A litter-collecting boat's propellers work among ropes, driftwood and the harbour bed. Each needs a ring round it.

Datum: the pod's axis, and the leg's centreline, from which distances run aft.
- Propeller: 148 mm across, its hub from 192 to 230 mm.
- Pod: 69 mm in diameter. Three M4 screws at 154 mm, 120 degrees apart with one at the top, also hold the pod's tail; they are 16 mm long.
- The leg stands upright ahead of the ring, so its wake enters at the top.
- A knock on the lower rim can reach 220 N, directed aft, before the leg swings away.
- Water must flow freely in and out, both ahead and astern.
- Always in salt water when working. Forty a year.

Ring, struts and collar form one piece. A mould in two halves that open along the axis would release it, with the screw holes drilled afterwards, but forty a year would not repay one. So the guard is sintered in PA12, which also cannot corrode.

The ring's bore is 158, which leaves 5 mm round the blades. It runs from 176 to 236 and so covers the hub's whole length. Its mouth flares and its outside tapers aft to ease the flow.

A collar 24 long slips over the pod with 0.2 to spare and shares the tail's three screws, whose heads sit on small flats. Three struts, 6 thick, stand between the screws: none lies in the leg's wake, and one points straight down, where knocks come.

That strut alone would see 220 × 47 / 310 mm³ = 33 MPa, against roughly 45 for the nylon. The ring passes some load to the other two, but this is the weak spot, and needs a drop test when wet.

The part in build123d (millimetres):

```python
"""Propeller guard. Z runs aft along the pod's axis from the leg's centreline, and X points up."""

from build123d import *

CLEAR = {3: 3.4, 4: 4.5, 5: 5.5, 6: 6.6, 8: 9}  # ISO 273, medium
POD_D = 69
TAIL_SCREW_Z = 154
DUCT_D, DUCT_WALL, DUCT_Z, COLLAR_D, COLLAR_Z = 158, 7, (176, 236), 78, (142, 166)
DOWN = (Align.CENTER, Align.CENTER, Align.MAX)


def at(origin, z=(0, 0, 1), x=None):
    return Plane(origin, x_dir=x, z_dir=z).location


def tail_screws(radius):
    return [Rot(0, 0, a) * at((radius, 0, TAIL_SCREW_Z), (1, 0, 0)) for a in (0, 120, 240)]


def drill(places, d, depth):
    """Holes down the -Z of each place."""
    with Locations(*places):
        Cylinder(d / 2, depth, align=DOWN, mode=Mode.SUBTRACT)


def outline(points, radius=0, mode=Mode.ADD):
    """A polygon with rounded corners in the open sketch."""
    turning = sum(a[0] * b[1] - a[1] * b[0] for a, b in zip(points, [*points[1:], points[0]]))
    face = Face(Wire.make_polygon(points if turning > 0 else points[::-1]))
    add(face.fillet_2d(radius, face.vertices()) if radius else face, mode=mode)


def span(x0, x1, y0, y1):
    return [(x0, y0), (x1, y0), (x1, y1), (x0, y1)]


inner, (front, end) = DUCT_D / 2, DUCT_Z
with BuildPart() as part:
    with BuildSketch(Plane.XZ):
        outline([(inner + 3, front), (inner + DUCT_WALL, front + 2), (inner + DUCT_WALL, front + 16), (inner + 3, end), (inner, end), (inner, front + 14)], 1)
        outline(span(POD_D / 2 + 0.2, COLLAR_D / 2, *COLLAR_Z))
    revolve(axis=Axis.Z)
    for turn in (60, 180, 300):
        with BuildSketch(Plane.XZ.rotated((0, 0, turn))):
            outline([(POD_D / 2 + 2, COLLAR_Z[0] + 1), (inner + 5, front + 2), (inner + 3, front + 16), (POD_D / 2 + 2, COLLAR_Z[1] - 1)])
        extrude(amount=3, both=True)
    drill(tail_screws(COLLAR_D / 2 + 1), 9, 1.5)
    drill(tail_screws(COLLAR_D / 2), CLEAR[4], 8)

result = part.part
```
